- Job: closes the round opening in a robot link through which the elbow's screws are tightened.
- Datum: centre of the machined seat on the link's outer side.
- Seat: flat, 150 outside, round an opening of 116. Six M5 threads, 10 deep, on a circle of 133.
- Nothing behind the seat comes near the cover.
- It carries no load but a hand's push, and moves with the arm, so weight counts a little.
- IP65: jets of water must stay out. It comes off only for service.
- 4 to 45 °C, in view of the camera crew.
- 60 a year.

With no load to carry, the cover only has to stay flat between its screws so that a film of flange sealant keeps water out. A plain disc of 3 mm 5052 sheet does that. It is laser-cut with its holes in one go, tumbled to take off the sharp edge and painted.

The disc is 148 across, 1 mm inside the seat's edge all round, so it never overhangs the casting. It overlaps the opening by 16 mm on every side, which gives the sealant a wide band.

Six 5.5 mm holes on the 133 circle put the screws about 67 mm apart. Each hole's centre is 7.5 mm from the rim, enough for an M5 button head to sit fully on the sheet. A 10 mm screw then has 7 mm of thread in the link.

The part in OpenSCAD (millimetres):

```openscad
// Elbow cover.

$fn = 96;

eps = 0.01;

clearance_5 = 5.5;
hub_pocket = 116;
hub_boss = 150;
hub_cover = 3;

module cover_screws() {
    count = 6;
    for (k = [0 : count - 1])
        rotate([0, 0, 360 * k / count])
            translate([(hub_pocket + hub_boss) / 4, 0, 0])
                children();
}

// A plate with holes.
difference() {
    cylinder(d = hub_boss - 2, h = hub_cover, $fn = 360);
    cover_screws()
        translate([0, 0, -eps])
            cylinder(d = clearance_5, h = hub_cover + 2 * eps);
}
```
